- Rear panel through which a wafer saw's wet mist and slurry leave. 200 a year.
- Datum: the machine's centre line and the floor; left is as seen from the front.
- Two stainless tubes pass through the panel, are held by it, and stand 18.5 out for the building's hoses. Mist: 69.85 outside, 235 left, 928 up. Drain: 38.1 outside, 220 left, 735 up, which gives the hose inside a fall of 40.
- Frame: uprights 25.4 wide with flat backs, centred 287.3 to each side, with M4 threads 780 and 980 up.
- The panels below and above end at 699 and start at 1,002. Folds of the side panels reach in to 305 from the centre line.
- Load: 100 N when a hose is pushed on or pulled off the mist tube.
- Silicon slurry in deionised water may drip at the hose joints.

Slurry will drip here whenever a hose comes off, and two stainless tubes have to be joined to the sheet. Both speak for 304: the tubes are TIG-welded in, and the panel is passivated afterwards. On coated mild steel, the coat would suffer at every change of hose, just where it is wet.

The sheet is flat, 1.52 thick, 604 × 299, laser-cut. It keeps 2 from the panels above and below and 3 from the folds at the sides.

The two holes are only 0.1 larger than the tubes, 69.95 and 38.2, so the tubes sit in place for welding with hardly any gap to fill.

Four holes of 4.5 take M4 screws into the uprights. A 100 N pull on the mist tube, 52 from the nearer row of screws, bends the sheet by 4.75 N·m. Across the 205 mm left beside both holes, that is 60 MPa.

The part in FreeCAD (millimetres):

```python
"""Duct panel."""

import FreeCAD as App
import Part
from FreeCAD import Vector

BACK = Vector(0, 1, 0)
SIDES = (-1, 1)
SHEET = 1.52
SLIM = 25.4
DECK_Z = 756
FRAME_X = 300
FRAME_Y1 = 946
UPRIGHT_X = FRAME_X - SLIM / 2
REAR_SPLITS = (700, 1001)
CASE_FLOOR = DECK_Z + SHEET
MIST_D = 69.85
DRAIN_D = 38.1
SPIGOT_WALL = 1.5
MIST_AT = (-235, 928)
DRAIN_AT = (-220, CASE_FLOOR + DRAIN_D / 2 - SPIGOT_WALL)
DRAIN_FALL = 40

CLEARANCE = 4.5  # M4
REAR_SCREWS = [(s * UPRIGHT_X, z) for s in SIDES for z in (780, 980)]


def holes(points, d):
    return [Part.makeCylinder(d / 2, SHEET, Vector(x, FRAME_Y1, z), BACK) for x, z in points]


def rear_panel():
    """The flat sheet with its four screw holes."""
    half = FRAME_X + 2
    bottom, top = REAR_SPLITS[0] + 1, REAR_SPLITS[1] - 1
    sheet = Part.makeBox(2 * half, SHEET, top - bottom, Vector(-half, FRAME_Y1, bottom))
    corners = [e for e in sheet.Edges if abs(e.Length - SHEET) < 1e-6]
    return sheet.makeFillet(2, corners).cut(holes(REAR_SCREWS, CLEARANCE))


panel = rear_panel()
for (x, z), d in ((MIST_AT, MIST_D), ((DRAIN_AT[0], DRAIN_AT[1] - DRAIN_FALL), DRAIN_D)):
    panel = panel.cut(holes([(x, z)], d + 0.1))

result = panel
Part.show(result)
```
